Sitting between a servo's lower case and top cover, this part positions the shafts; 20,000 a year. With x from the case's middle and z from its underside, the neighbours are 23×12 mm, meet it at z 12.8 and 17.2, and have rebates 1 deep, 15.72×10.76 below (10.2 round the motor) and 15.72×10.36 above; four 1.2 mm screws pass at 20.4×9.4. From below, an 8 mm motor (x 4.175, nose 2.6 and 0.5 high) and a 7 mm square potentiometer (x −5.8, bush 2.77, peg 0.9 at +1.5, +2.6) seat at z 13.8; from above come 1 mm pins at x 0.2 and 5, with thrust at z 15.85 and 19, a 6.63 wheel dropping beside the motor's 1.89 pinion (top at z 16.75), a 7.89 wheel at z 17.85 (with a cup 3 wide and 1.3 deep over the boss of the pin at x 5), and at x −5.8 a 2.77 output hub with its wheel at z 19, whose 1 mm stop pin, 3 off-axis toward −x at mid-travel and reaching down to z 15.1, must halt at ±90° under 36 N.

The centre distances depend on these seats, so one moulding holds them all. Glass-filled PA6-GF30 takes the pins' pressure and the stop load.

The motor's socket is 8.02 mm and, with a skirt below the seam, 1.8 deep. The pin at x 5 stands over the motor, so a hood bridges the motor pinion and carries the pin's boss on top. The hood is cut away toward x 0.2, where the 6.63 mm wheel drops past. Both pin sockets are 0.01 mm tight and at least 1.5 deep.

One 2.8 mm bore, reamed after moulding, guides the output's hub from above and centres the potentiometer's bush from below, so the two stay in line. The boss round it ends at z 19 and takes the output's thrust. A rib runs from it to each side wall, with a hollow that cradles the stop pin at 90°. The peg hole lets the potentiometer in one way only.

The model, in CadQuery:

```python
"""Gear deck."""

import math

import cadquery as cq

CASE_L, CASE_W, CASE_R = 23, 12, 1
DECK_Z = 12.8
TOP_Z = 17.2
DRAFT = 0.6  # degrees
WALL = 1.3
DECK_WALL = 1.5
FLOOR = 0.9
LEAD_IN, INSIDE_R = 0.3, 0.35
SEAM_BREAK = 0.06
LIP_L, LIP_T, LIP_R, LIP_H = 15.6, 0.62, 1.1, 0.8
SCREW_PITCH_X, SCREW_PITCH_Y = 20.4, 9.4
SCREW_CLEAR = 1.3
SCREW_BOSS_R, ROOM_R = 1.5, 0.5
STAGES = [(0.15, 10, 43), (0.15, 12, 52), (0.3, 9, 23), (0.3, 10, 30)]
CENTRES = [m * (pinion + wheel) / 2 for m, pinion, wheel in STAGES]
OUTPUT_X = -5.8
MIDDLE_X = OUTPUT_X + CENTRES[3]
FAR_X = MIDDLE_X + CENTRES[1]
MOTOR_X = MIDDLE_X + CENTRES[0]
END_PLAY = 0.1
THRUST_Z = 15.85
FAR_THRUST_Z = 19
PIN_D = 1.0
PIN_PRESS = 0.01
DECK_BOSS_D = 2.6
MIDDLE_PIN_Z, FAR_PIN_Z = 14.25, 17.5  # needle rollers
PINS = [(MIDDLE_X, MIDDLE_PIN_Z, THRUST_Z), (FAR_X, FAR_PIN_Z, FAR_THRUST_Z)]  # (x, foot, mouth of the deck's socket)
HUB_BORE = 2.8
OUTPUT_Z = 19
STOP_RADIUS = 3
STOP_PIN_D = 1.0
SEAT_Z = 13.8  # motor and potentiometer butt here
HOOD_D, HOOD_BORE, HOOD_CEILING, HOOD_TOP = 4.6, 2.8, 16.9, 17.7  # over the motor's pinion
WHEEL_ROOM_R = 3.45  # free above gear 1, which drops straight down its pin
HUB_BOSS_D = 4.7
STOP_T, STOP_TOP, STOP_SPAN = 2.4, 18.6, 9.1  # each stop takes 36 N at stall
CRADLE_R, CRADLE_DEPTH = 0.55, 0.2
POT_RIB_T, POT_RIB_PITCH = 0.8, 2.6
SKIRT_R = 4.9  # lengthens the motor's socket
MOTOR_D = 8
MOTOR_SOCKET = 8.02  # in the deck; this alone locates the motor
MOTOR_RING_R = 5.1
POT_W = 7
POT_R = 1
POT_BUSH_H = 0.8
POT_PEG_AT, POT_PEG_D, POT_PEG_H, POT_PEG_PLAY = (1.5, 2.6), 0.9, 0.6, 0.1  # it fits the deck one way only
GLUE_GAP = 0.15  # across the potentiometer, which its bush centres


def level(z, x=0):
    return cq.Workplane("XY", origin=(x, 0, z))


def corners():
    return [(i * SCREW_PITCH_X / 2, j * SCREW_PITCH_Y / 2) for i in (-1, 1) for j in (-1, 1)]


def rounded_rect(length, width, radius):
    return cq.Sketch().rect(length, width).vertices().fillet(radius).reset()


def room_outline(wall=WALL):
    """The inside of a case part, between its four screw bosses."""
    return (
        cq.Sketch()
        .rect(CASE_L - 2 * WALL, CASE_W - 2 * wall)
        .push(corners())
        .circle(SCREW_BOSS_R, mode="s")
        .reset()
        .vertices()
        .fillet(ROOM_R)
        .reset()
    )


def lip_span(wall=WALL):
    return CASE_W - 2 * (wall - LIP_T)


def lips(wall=WALL):
    """The two lips of a stepped joint, standing on z = 0, with their lead-in."""
    return (
        level(0)
        .box(LIP_L, lip_span(wall), LIP_H, centered=(True, True, False))
        .edges("|Z")
        .fillet(LIP_R)
        .faces(">Z")
        .edges()
        .chamfer(LEAD_IN)
        .cut(level(0).box(CASE_L, CASE_W - 2 * wall, LIP_H, centered=(True, True, False)))
    )


def socket(d, depth):
    """The room of a round seat that rises from z = 0, with its lead-in."""
    return (
        cq.Workplane("XZ")
        .polyline([(0, 0), (d / 2 + LEAD_IN, 0), (d / 2, LEAD_IN), (d / 2, depth), (0, depth)])
        .close()
        .revolve(360, (0, 0, 0), (0, 1, 0))
    )


def hanging(feature, x, z):
    """Turns a feature over, so that it runs down from z."""
    return feature.rotate((0, 0, 0), (1, 0, 0), 180).translate((x, 0, z))


def sensor_room():
    """The inside of a case part, up to the ring round the motor."""
    end_x = MOTOR_X - MOTOR_D / 2 + 0.2
    return (
        room_outline()
        .push([(MOTOR_X, 0)])
        .circle(MOTOR_RING_R, mode="s")
        .push([(end_x + CASE_L / 2, 0)])
        .rect(CASE_L, CASE_W, mode="s")
        .reset()
        .vertices(">X")
        .fillet(ROOM_R)
        .reset()
    )


def hood_outline(z):
    x = MIDDLE_X + WHEEL_ROOM_R
    y = math.sqrt((HOOD_D / 2) ** 2 - (x - MOTOR_X) ** 2)
    return level(z).moveTo(x, -y).threePointArc((MOTOR_X + HOOD_D / 2, 0), (x, y)).close()


def pinion_room():
    """The room under the hood; it opens toward gear 1 and through the floor."""
    wheel_side = level(SEAT_Z + FLOOR, MIDDLE_X + WHEEL_ROOM_R - HOOD_D / 2).box(
        HOOD_D, HOOD_D, HOOD_TOP - SEAT_Z - FLOOR, centered=(True, True, False)
    )
    return level(SEAT_Z, MOTOR_X).circle(HOOD_BORE / 2).extrude(HOOD_CEILING - SEAT_Z).cut(wheel_side)


def output_support():
    """The boss that guides the output's hub all round and bears its thrust, with a stop from there to each side wall."""
    base = SEAT_Z + FLOOR
    boss = level(base, OUTPUT_X).circle(HUB_BOSS_D / 2).extrude(OUTPUT_Z - base, taper=DRAFT)
    cradles = (  # for the stop pin
        level(base, OUTPUT_X + STOP_PIN_D / 2 - CRADLE_R)
        .pushPoints([(0, -STOP_RADIUS), (0, STOP_RADIUS)])
        .circle(CRADLE_R)
        .extrude(STOP_TOP - base)
    )
    stops = (
        level(base, OUTPUT_X + STOP_PIN_D / 2 - CRADLE_DEPTH + STOP_T / 2)
        .rect(STOP_T, STOP_SPAN)
        .extrude(STOP_TOP - base)
        .cut(cradles)
    )
    wheel_room = cq.Solid.makeCone(
        WHEEL_ROOM_R, WHEEL_ROOM_R + 0.05, OUTPUT_Z - base, pnt=cq.Vector(MIDDLE_X, 0, base)
    )
    return boss.union(stops).cut(wheel_room)


def deck_room():
    room = (
        level(0)
        .placeSketch(room_outline(DECK_WALL))
        .extrude(TOP_Z - SEAT_Z - FLOOR, taper=DRAFT)
        .faces(">Z")
        .edges()
        .fillet(INSIDE_R)
    )
    return hanging(room, 0, TOP_Z)


def deck_underside():
    """The motor's socket, and a cored room whose ribs and peg hole locate the potentiometer."""
    depth, seat = SEAT_Z - DECK_Z, POT_W + GLUE_GAP
    outline = (
        sensor_room()
        .push([(OUTPUT_X + seat / 2 + POT_W / 4, 0)])
        .rect(POT_W / 2, POT_RIB_T, mode="s")
        .push([(OUTPUT_X + i * POT_RIB_PITCH / 2, j * (CASE_W + seat) / 4) for i in (-1, 1) for j in (-1, 1)])
        .rect(POT_RIB_T, (CASE_W - seat) / 2, mode="s")
        .reset()
    )
    rib_lead_in = (  # lead-in on the ribs
        level(DECK_Z, OUTPUT_X)
        .placeSketch(rounded_rect(seat + 2 * LEAD_IN, seat + 2 * LEAD_IN, POT_R + LEAD_IN))
        .extrude(LEAD_IN, taper=45)
    )
    peg_hole = (
        level(SEAT_Z, OUTPUT_X)
        .pushPoints([POT_PEG_AT])
        .circle((POT_PEG_D + POT_PEG_PLAY) / 2)
        .extrude(POT_PEG_H + 2 * END_PLAY)
    )
    return (
        level(DECK_Z)
        .placeSketch(outline)
        .extrude(depth)
        .union(rib_lead_in)
        .union(socket(HUB_BORE, POT_BUSH_H).translate((OUTPUT_X, 0, SEAT_Z)))
        .union(peg_hole)
        .union(socket(MOTOR_SOCKET, depth + LIP_H).translate((MOTOR_X, 0, DECK_Z - LIP_H)))
    )


floor_z = SEAT_Z + FLOOR
deck = (
    level(DECK_Z)
    .placeSketch(rounded_rect(CASE_L, CASE_W, CASE_R))
    .extrude(TOP_Z - DECK_Z, taper=DRAFT)
    .faces(">Z")
    .edges()
    .chamfer(SEAM_BREAK)
    .cut(deck_room())
    .union(lips(DECK_WALL).translate((0, 0, TOP_Z)))
    .union(hanging(lips(), 0, DECK_Z))
    .union(level(DECK_Z, MOTOR_X).circle(SKIRT_R).extrude(-LIP_H))
    .union(output_support())
    .union(hood_outline(floor_z).extrude(HOOD_CEILING - floor_z))
    .union(hood_outline(HOOD_CEILING).extrude(HOOD_TOP - HOOD_CEILING, taper=DRAFT))
)
for (x, foot, mouth), base in zip(PINS, (floor_z, HOOD_TOP)):  # pin bosses; their tops are thrust faces
    deck = deck.union(level(base, x).circle(DECK_BOSS_D / 2).extrude(mouth - base))
    deck = deck.cut(hanging(socket(PIN_D - PIN_PRESS, mouth - foot), x, mouth))
deck = (
    deck.cut(pinion_room())
    .cut(deck_underside())
    .cut(hanging(socket(HUB_BORE, OUTPUT_Z - SEAT_Z), OUTPUT_X, OUTPUT_Z))
)

result = deck.copyWorkplane(level(TOP_Z)).pushPoints(corners()).hole(SCREW_CLEAR)
```
